Housing for an air cleaner in a robot's column, open toward a removable outer panel. Radii are from the column's axis, those of the screws and clips along the housing's middle plane; heights are from the top of the lower frame plate.
- Post behind: face at radius 126, M4 at heights 46, 186, 368, 548, 594.
- Frame plates at 0 and 655; foam closes a 5 mm gap at each end.
- Contents: up to 123 wide, 1.6 kg. A fan carrier is held through both sides by 2.9 mm screws at radius 145, heights 36, 186, 326.
- Panel: inside radius 222, with 3 mm foam tape that the side edges should press in by about a third.
- Panel clips, 3 thick, undersides at heights 16, 62, 86, 211, 637: arms 126.2 apart straddle the housing, seat at radius 203.3 and hook behind an edge at 184, needing 8 mm inward of it.
- Room air, with hydrogen peroxide from the robot's own mist and ozone from the plasma cell inside; 800 a year.

Three sides are wanted and the fourth stays open, which is a channel with two bends. The sheet is stainless steel 304, 1 mm thick, and needs no paint. Galvanised sheet of 1 mm would be enough for 1.6 kg and would do in plain room air, but peroxide and ozone attack zinc, and its cut edges would be bare.

The outside width is 126 mm, so the clips' arms pass with 0.1 mm each side and a 123 mm filter fits the 124 mm inside. It is 645 mm long, which leaves the two 5 mm gaps.

The side walls end 211 mm out. At the corners that is a radius of 220.2, so the edges press 1.2 mm into the 3 mm tape.

Each clip gets a notch 3.4 mm high down to its seat, and a window from 176 to 184 for its hook. Both are cut with the blank, so the duct needs no separate catches. Five holes in the back meet the post's threads.

CAD program (build123d, mm):

```python
"""Air duct. z = 0 is the floor, 404 mm below the top of the lower frame plate; y runs outward from the column's axis."""

from build123d import *

POST_W = 20
REAR_POST_R = 116
DUCT_T = 1  # stainless steel 304; peroxide and ozone attack zinc
DUCT_HALF = 63
DUCT_FRONT = 211
DUCT_LOW = 409
DUCT_HIGH = 1054
DUCT_SCREWS_Z, CELL_SCREWS_Z, OZONE_SCREW_Z = (450, 590), (772, 952), 998
CLIPS_Z, CLIP_T, CLIP_SEAT, CLIP_BARB = (420, 466, 490, 615, 1041), 3, 203.3, 184
BULKHEAD_SCREW_Y = 145
BULKHEAD_SCREWS_Z = (440, 590, 730)
DUCT_BACK = REAR_POST_R + POST_W / 2
UP = (0, 0, 1)
FRONT = (0, 1, 0)
RIGHT = (1, 0, 0)
LEFT = (-1, 0, 0)
CLEAR = {3: 3.4, 4: 4.5, 5: 5.5, 6: 6.6, 8: 9}  # ISO 273, medium


def seat(x, y, z, way=UP):
    """A place whose z points that way."""
    return Location(Plane((x, y, z), FRONT if way in (RIGHT, LEFT) else RIGHT, way))


def level(z):
    return Plane.XY.offset(z)


def outline(*corners):
    """A face from its corners (x, y), or (x, y, radius) where they are round."""
    with BuildSketch() as sketch:
        with BuildLine():
            Polyline(*[corner[:2] for corner in corners], close=True)
        make_face()
        for x, y, radius in (corner for corner in corners if len(corner) > 2):
            fillet(sketch.vertices().sort_by_distance((x, y, 0))[0], radius)
    return sketch.sketch


def strip(points, thickness):
    """The section of bent sheet that lies left of these points, bent at a radius of one thickness."""
    path = [Vector(*point) for point in points]
    normals = [Vector(a.Y - b.Y, b.X - a.X).normalized() for a, b in zip(path, path[1:])]
    near, far = [], []
    for k, point in enumerate(path):
        n, m = normals[max(k - 1, 0)], normals[min(k, len(normals) - 1)]
        other, turn = point + (n + m) * (thickness / (1 + n.dot(m))), n.cross(m).Z
        radii = [] if abs(turn) < 1e-6 else [2 * thickness, thickness] if turn > 0 else [thickness, 2 * thickness]
        near.append((point.X, point.Y, *radii[:1]))
        far.append((other.X, other.Y, *radii[1:]))
    return outline(*near, *far[::-1])


def holes(diameter, places, depth=None):
    """Holes in the part being built: through along z at spots (x, y), or that far each way from places."""
    with Locations(*places):
        Hole(diameter / 2, depth)


with BuildPart() as duct:
    with BuildSketch(level(DUCT_LOW)):
        add(strip([(-DUCT_HALF, DUCT_FRONT), (-DUCT_HALF, DUCT_BACK), (DUCT_HALF, DUCT_BACK), (DUCT_HALF, DUCT_FRONT)], DUCT_T))
    extrude(amount=DUCT_HIGH - DUCT_LOW)
    with BuildSketch(Plane.YZ):
        for z in CLIPS_Z:
            with Locations((CLIP_SEAT, z + CLIP_T / 2)):
                Rectangle(20, CLIP_T + 0.4, align=(Align.MIN, Align.CENTER))
            with Locations((CLIP_BARB, z + CLIP_T / 2)):
                Rectangle(8, CLIP_T + 0.4, align=(Align.MAX, Align.CENTER))
        with Locations(*[(BULKHEAD_SCREW_Y, z) for z in BULKHEAD_SCREWS_Z]):
            Circle(1.6)
    extrude(amount=DUCT_HALF, both=True, mode=Mode.SUBTRACT)
    holes(CLEAR[4], [seat(0, DUCT_BACK, z, FRONT) for z in (*DUCT_SCREWS_Z, *CELL_SCREWS_Z, OZONE_SCREW_Z)], 2 * DUCT_T)

result = duct.part
```
